We need a brace, two per truck and 300 a year, to hold a horizontal drive plate to an upright steel bulkhead. Measure back from the bulkhead's rear face and down from the plate's underside.

The drive wheel pushes the plate upward with 7.3 kN, 122 back on the centre line; the two braces share it. The plate is 15 thick and comes off: its countersunk M8 × 30 screws stand 45 and 72 back, 162 off the centre line. The bulkhead side is permanent.

A sheet guard lies against the left brace's outer face, 170 off the centre line, with M5 screws 14 and 30 back, 15 down.

Keep clear of the steered unit, which sweeps a radius of 120 about an upright axis through the wheel; a 60 mm pinion, 122 back and 135 off centre; and a 40 mm castor tube, 81 back and 200 off centre.

The wheel tries to peel the plate off the brace, so its screws work in tension. If the plate tips about its edge at the bulkhead, the rear one takes 3.65 × 122 × 72 / (45² + 72²) = 4.4 kN, which suits an M8.

I laser-cut the brace from 16 mm S355. That thickness leaves 4 either side of an M8 thread tapped into the top edge, 19 deep. The brace is welded to the bulkhead, and the same blank serves both sides.

It is 85 deep at the bulkhead and tapers to 32 at its rear end, as the moment falls. With the 8 mm corner cut off, the root bears 3,650 × 122 / (16 × 77² / 6) = 28 MPa. The cut corner also ends the weld below the plate, so no bead can lift it off its seat.

At 85 long it ends short of the pinion. Two M5 threads through the side take the guard.

The part in OpenSCAD (millimetres):

```openscad
// Plate brace.

$fn = 96;

BRACE = 85;
BRACE_T = 16;
BRACE_TOE = 32;
BRACE_CHAMFER = 8;
BRACE_HOLES = [[14, -15], [30, -15]];
BRACE_SCREWS = [45, 72];
BRACE_THREAD = 19;
PITCH = 1.25;  // M8

eps = 0.01;


// Blind tapped hole against the z axis: thread depth long, the core drilled three pitches deeper.
module tapped(d, depth, pitch) {
    translate([0, 0, -depth])
        cylinder(d = d, h = depth + eps);
    translate([0, 0, -depth - 3 * pitch])
        cylinder(d = d - pitch, h = 3 * pitch + eps);
}


difference() {
    linear_extrude(BRACE_T)
        polygon([
            [BRACE_CHAMFER, 0],
            [0, -BRACE_CHAMFER],
            [0, -BRACE],
            [12, -BRACE],
            [BRACE, -BRACE_TOE],
            [BRACE, 0]
        ]);

    for (p = BRACE_HOLES)
        translate([p[0], p[1], -eps])
            cylinder(d = 5, h = BRACE_T + 2 * eps);

    for (x = BRACE_SCREWS)
        translate([x, 0, BRACE_T / 2])
            rotate([-90, 0, 0])
                tapped(8, BRACE_THREAD, PITCH);
}
```
